- Job: the swinging jaw of a split current transformer. It carries a sprung core half below a 42 mm cable.
- Datum: centre of the upper housing's rim, z up, y along the cable.
- Cable window: 42.6 mm wide, 29 mm deep, lined by a separate welded piece.
- Hinge: 2 mm pin along y at x = 30.9, z = -2.9; the upper lugs start at y = ±13.6.
- Latch: a sprung tongue with a barb 8 mm wide, reaching x = -33.3. It bears upward at z = -8.2 on a face hooked by 12°.
- Core: 55.6 × 21 mm, underside at z = -36.7 when shut; it may sink 0.9 mm.
- Upper core: its two legs, 5.3 × 21 mm at x = ±22.5 to ±27.8, reach down into the jaw to z = -3.7.
- Spring under it: 16 mm wide, feet at x = ±24, z = -39.6, pushing with 23 N. The latch carries 11 N, the pin 12 N.
- Cable clamps slide beyond y = ±27.9.
- Indoors, -5 to 50 °C, flame-retardant; 30,000 a year.

Flame-retardant nylon suits a latch that snaps, and moulding forms trough, hinge and catch in one piece. The main walls draw along z with 0.5° of draft, and slides form the hinge knuckles.

The trough guides the core with about 0.4 mm of play a side near the floor. Its walls are 1.1 mm at the ends and 1.6 mm along the sides. Four pads stop the core 0.9 mm down and keep the spring from drifting sideways.

The catch overlaps the barb by 0.8 mm, so 11 N over 0.8 × 8 mm is only 1.7 MPa. It hooks back by the same 12°. The housing is open beneath it, between two fins, so tool steel can form the hook from below. A slope above it guides the barb in.

Two knuckles, 7 mm long and bored 2.2 mm, run on the pin between the lugs. The rim stops 0.5 mm short of the upper one, which gives the latch its overtravel. Bevels on the latch end's wings push a leaning clamp aside.

The model, in build123d:

```python
"""Lower housing."""

from math import radians, tan
from build123d import *

DRAFT, LOW_DRAFT = 1, 0.5
SLOPE, LOW_SLOPE = tan(radians(DRAFT)), tan(radians(LOW_DRAFT))
PLAY = 0.2
UP = (0, 0, 1)
STANDING = (Align.CENTER, Align.MIN)
WINDOW_X = 21.3
TROUGH_H, TROUGH_R = 29, 6
LINER_T, FOOT_T, LIP = 0.8, 1.2, 0.7  # the liners lie in rebates behind a lip
EAR_X = 24.4
UPPER_X = 30.5
GUIDE_X = 31.4
GUIDE_Y = 34.5
TONGUE_Y = 10
CATCH_X = 32.5
CATCH_Z = -8.2
BARB_X = 33.3
HOOK = 12  # barb and catch hook back by this angle, so that the spring cannot work them apart
POCKET_X, POCKET_Y, POCKET_WALL, POCKET_FACE_Y = 34.5, 12.2, 1.2, 8.5
CHEEK_Z, SILL_Z, SILL_W, BAR_Z, POCKET_END = -1, -5.2, 0.9, -8.4, -25.8
FIN_X, FIN_T, FIN_Y, FIN_W, FIN_TIP_W, FIN_R, FIN_END = 32.3, 2, 4.5, 4.3, 1.5, 25, -37
HINGE_X = 30.9
HINGE_Z = -2.9
KNUCKLE_R = 2.4
KNUCKLE_Y = 13.4
KNUCKLE_L = 7
PIN_D = 2
LUG_Y = KNUCKLE_Y + PLAY
LOWER_X, LOWER_Y, LOWER_H, BELLY, LOWER_R = 29.6, 12.8, 41.5, 1.4, 1
END_WALL, SIDE_WALL, FLOOR_T = 1.1, 1.6, 1.1  # the walls guide the lower core
RIM_Z = -0.5  # the seam is the latch's overtravel
WING_Y, WING_CORNER, WING_TIP, WING_ROOT, WING_WALL = 27.4, 1.6, -6.6, -12, 1.2
SKID_W, SKID_H = 2, 3  # bevels on the latch end's wings push a leaning clamp aside
CORE_T = 5.3
FLOAT, SINK = 1.6, 0.9  # the lower core's travel up to the liner, as the case grows with damp and heat, and down to the floor's pads
KEEL_Z = -TROUGH_H - LINER_T - FLOAT - CORE_T
LEAF_W = 16
PAD_X, PAD_L, PAD_W = 20, 2, 3


def drafted(start, end, angle, mode=Mode.ADD):
    """Extrudes the last plan sketch from z = start to z = end, its sides leaning in by angle."""
    root = Plane((0, 0, start), z_dir=(0, 0, end - start))
    for prism in (Pos(Z=start) * extrude(amount=end - start, dir=UP, mode=Mode.PRIVATE)).solids():
        add(prism.draft(prism.faces().filter_by(Plane.XY, reverse=True), root, angle), mode=mode)


def window(high, radius, grow=0):
    """One half of the window, right through along y; high is negative for the lower half."""
    x, top = WINDOW_X + grow, high + (grow if high > 0 else -grow)
    lean = abs(top) * LOW_SLOPE
    with BuildPart() as half:
        with BuildSketch(Plane.XZ) as outline:
            corners = [(-x, 0), (x, 0), (x - lean, top), (lean - x, top)]
            Polygon(*corners[::1 if high > 0 else -1], align=None)
            fillet([v for v in outline.vertices() if abs(v.Y) > 1], radius + grow)
        extrude(amount=GUIDE_Y + 1, both=True)
    return half.part


def up_to_arc(arc):
    """All that lies between the split and an arc through three points (x, z)."""
    with BuildPart() as room:
        with BuildSketch(Plane.XZ):
            with BuildLine():
                ThreePointArc(*arc)
                Polyline(arc[2], (arc[2][0], 0), (arc[0][0], 0), arc[0])
            make_face()
        extrude(amount=GUIDE_Y, both=True)
    return room.part


def belly(inset):
    """All between the split and the lower housing's bowed bottom."""
    return up_to_arc([(x, inset - LOWER_H + (BELLY if x else 0)) for x in (-GUIDE_X, 0, GUIDE_X)])


def lower_prism(x, y, radius=0):
    """A drafted block that hangs from the lower housing's rim."""
    with BuildPart() as prism:
        with BuildSketch() as plan:
            Rectangle(2 * x, 2 * y)
            if radius:
                fillet(plan.vertices(), radius)
        drafted(RIM_Z, -LOWER_H - 1, LOW_DRAFT)
    return prism.part


def wings(wall=0):
    """The four wings that cover the upper half's feet; with a wall, their hollows."""
    inner, root = WINDOW_X + wall if wall else WINDOW_X - 1, LOWER_Y if wall else LOWER_Y - SIDE_WALL
    with BuildPart() as collar:
        with BuildSketch() as plan:
            for side, outer, tip in ((-1, UPPER_X, 2 * wall), (1, HINGE_X - KNUCKLE_R - PLAY if wall else LOWER_X, wall)):
                with Locations((side * (inner + outer - wall) / 2, root)):
                    Rectangle(outer - wall - inner, WING_Y - tip - root, align=STANDING)
            tips = plan.vertices().group_by(Axis.Y)[-1].sort_by(Axis.X)
            chamfer([tips[0], tips[-1]], WING_CORNER - wall / 2)
        drafted(RIM_Z, WING_ROOT - 2, LOW_DRAFT)
        split(bisect_by=Plane((0, WING_Y, WING_TIP + 1.5 * wall), z_dir=(0, WING_ROOT - WING_TIP, WING_Y - LOWER_Y)))
        if not wall:
            under = collar.faces().filter_by(lambda f: f.normal_at().Z < -0.5).sort_by(Axis.X)[0]
            chamfer(under.edges().sort_by(Axis.X)[0], WING_WALL)
        mirror(about=Plane.XZ)
    return collar.part


def lower_liner_blank(play=0):
    with BuildPart() as blank:
        add(window(-TROUGH_H, TROUGH_R, LINER_T))
        with Locations((0, 0, RIM_Z)):  # the liner's ears are welded too, and hold the tops of its side walls
            Box(2 * (EAR_X - play), 2 * LOWER_Y, 2 * FOOT_T)
        add(lower_prism(LOWER_X, LOWER_Y - LIP - play), mode=Mode.INTERSECT)
    return blank.part


def skids():
    """What the bevels take off the tips of the latch end's wings."""
    with BuildPart() as bevels:
        with BuildSketch(Plane.YZ):
            Polygon((WING_Y - SKID_W, RIM_Z), (WING_Y, RIM_Z - SKID_H), (WING_Y, RIM_Z), align=None)
            mirror(about=Plane.YZ)
        extrude(amount=-GUIDE_X)
    return bevels.part


def lower_room():
    """The hollows of the lower housing that open upward: core trough, rebate, wings and latch pocket."""
    with BuildPart() as room:
        add(lower_prism(LOWER_X - END_WALL, LOWER_Y - SIDE_WALL))
        add(belly(FLOOR_T), mode=Mode.INTERSECT)
        add(lower_liner_blank())
        add(wings(WING_WALL))
        with BuildSketch():  # the finger's gap between the cheeks
            with Locations((PLAY / 2 - LOWER_X, 0)):
                Rectangle(POCKET_X - LOWER_X + 1, 2 * (POCKET_Y - POCKET_WALL), align=(Align.MAX, Align.CENTER))
        drafted(RIM_Z, SILL_Z, LOW_DRAFT)
        with BuildSketch():  # throat
            throat = CATCH_X - CATCH_Z * LOW_SLOPE
            Polygon((-LOWER_X, -TONGUE_Y), (-LOWER_X, TONGUE_Y), (-throat, POCKET_FACE_Y), (-throat, -POCKET_FACE_Y), align=None)
        drafted(RIM_Z, POCKET_END + POCKET_WALL, LOW_DRAFT)
        for z, x, y in ((SILL_Z, POCKET_X - SILL_W, POCKET_Y - SIDE_WALL), (CATCH_Z + PLAY, CATCH_X - PLAY / 4, POCKET_FACE_Y - 1)):
            with BuildSketch(Plane.XY.offset(z)):  # the lead-in runs right down to the catch, and throws an unlatched jaw open
                with Locations((-x, 0)):
                    Rectangle(x - LOWER_X + 3 * z * SLOPE, 2 * y, align=(Align.MIN, Align.CENTER))
        loft(ruled=True)
    return room.part


def tunnel():
    """The opening under the catch, between the fins."""
    with BuildPart() as way:
        with BuildSketch():
            with Locations((-BARB_X - PLAY / 2, 0)):
                Rectangle(BARB_X - LOWER_X + 1, 2 * FIN_Y, align=(Align.MIN, Align.CENTER))
        drafted(CATCH_Z + 1, FIN_END - 1, -LOW_DRAFT)
        split(bisect_by=Plane(Pos(-BARB_X, 0, CATCH_Z) * Rot(Y=HOOK)), keep=Keep.BOTTOM)
        add(lower_prism(LOWER_X, LOWER_Y), mode=Mode.SUBTRACT)
    return way.part


def pin_hole():
    """The running hole through the front knuckle."""
    with BuildPart() as hole:
        with BuildSketch(Plane.XZ.offset(LUG_Y)):
            with Locations((HINGE_X, HINGE_Z)):
                Circle((PIN_D + PLAY) / 2)
        extrude(amount=-KNUCKLE_L - PLAY)
    return hole.part


root = LOWER_X - LOWER_R
with BuildPart() as housing:
    add(lower_prism(LOWER_X, LOWER_Y, LOWER_R))
    add(belly(0), mode=Mode.INTERSECT)
    fillet(housing.faces().sort_by(Axis.Z)[0].edges(), LOWER_R / 2)
    add(wings())
    with BuildPart() as cheeks:  # latch pocket: cheeks and sill
        with BuildSketch():
            with Locations((-POCKET_X, 0)):
                Rectangle(POCKET_X - root, 2 * POCKET_Y, align=(Align.MIN, Align.CENTER))
        drafted(CHEEK_Z, BAR_Z, LOW_DRAFT)
        chamfer(cheeks.edges().group_by(Axis.Z)[-1].sort_by(Axis.X)[0], POCKET_WALL)
    with BuildSketch():  # its bevelled shroud
        face = POCKET_X + (BAR_Z - CHEEK_Z) * LOW_SLOPE
        Polygon((-root, 0), (-root, LOWER_Y - LOWER_R / 2), (-face, POCKET_FACE_Y), (-face, 0), align=None)
        mirror(about=Plane.XZ)
    drafted(BAR_Z, POCKET_END, LOW_DRAFT)
    with BuildPart():  # two fins hang under it, clear of the wall
        with BuildSketch(Plane.YZ):
            with BuildLine():
                top, tip = (FIN_Y + FIN_W, POCKET_END), (FIN_Y + FIN_TIP_W, FIN_END)
                RadiusArc(top, tip, FIN_R)
                Polyline(tip, (FIN_Y, FIN_END), (FIN_Y, POCKET_END), top)
            make_face()
            mirror(about=Plane.YZ)
        extrude(amount=-POCKET_X)
        with BuildSketch():
            with Locations((-FIN_X, 0)):
                Rectangle(FIN_T, 2 * POCKET_Y)
        drafted(POCKET_END, FIN_END, DRAFT, Mode.INTERSECT)
    with BuildSketch(Plane.XZ):  # the end wall swings past the upper core's leg
        with Locations((HINGE_X, HINGE_Z)):
            Polygon((-KNUCKLE_R - PLAY, 3 * PLAY), (3 * PLAY - KNUCKLE_R, KNUCKLE_R + RIM_Z), (0, KNUCKLE_R + RIM_Z),
                    (0, -HINGE_Z), (-KNUCKLE_R - PLAY, -HINGE_Z), align=None)
    extrude(amount=LOWER_Y - SIDE_WALL, both=True, mode=Mode.SUBTRACT)
    with Locations((HINGE_X, 0, HINGE_Z)), GridLocations(0, 2 * KNUCKLE_Y - KNUCKLE_L, 1, 2):  # knuckles
        Cylinder(KNUCKLE_R, KNUCKLE_L, rotation=(90, 0, 0))
    with BuildPart(mode=Mode.SUBTRACT):  # room for the lugs and the pin
        with BuildSketch():
            with Locations((HINGE_X - KNUCKLE_R - PLAY, KNUCKLE_Y)):
                Rectangle(3 * KNUCKLE_R, WING_Y, align=Align.MIN)
        drafted(0, WING_ROOT - 1, -LOW_DRAFT)
        add(pin_hole())
        mirror(about=Plane.XZ)
    add([lower_room(), window(-TROUGH_H, TROUGH_R), tunnel(), skids()], mode=Mode.SUBTRACT)
    with BuildSketch():  # pads guide the spring and stop the core
        with GridLocations(2 * PAD_X, LEAF_W + PAD_W + 3 * PLAY, 2, 2):
            Rectangle(PAD_L, PAD_W)
    drafted(KEEL_Z - SINK, FLOOR_T - LOWER_H, -DRAFT)

result = housing.part
```
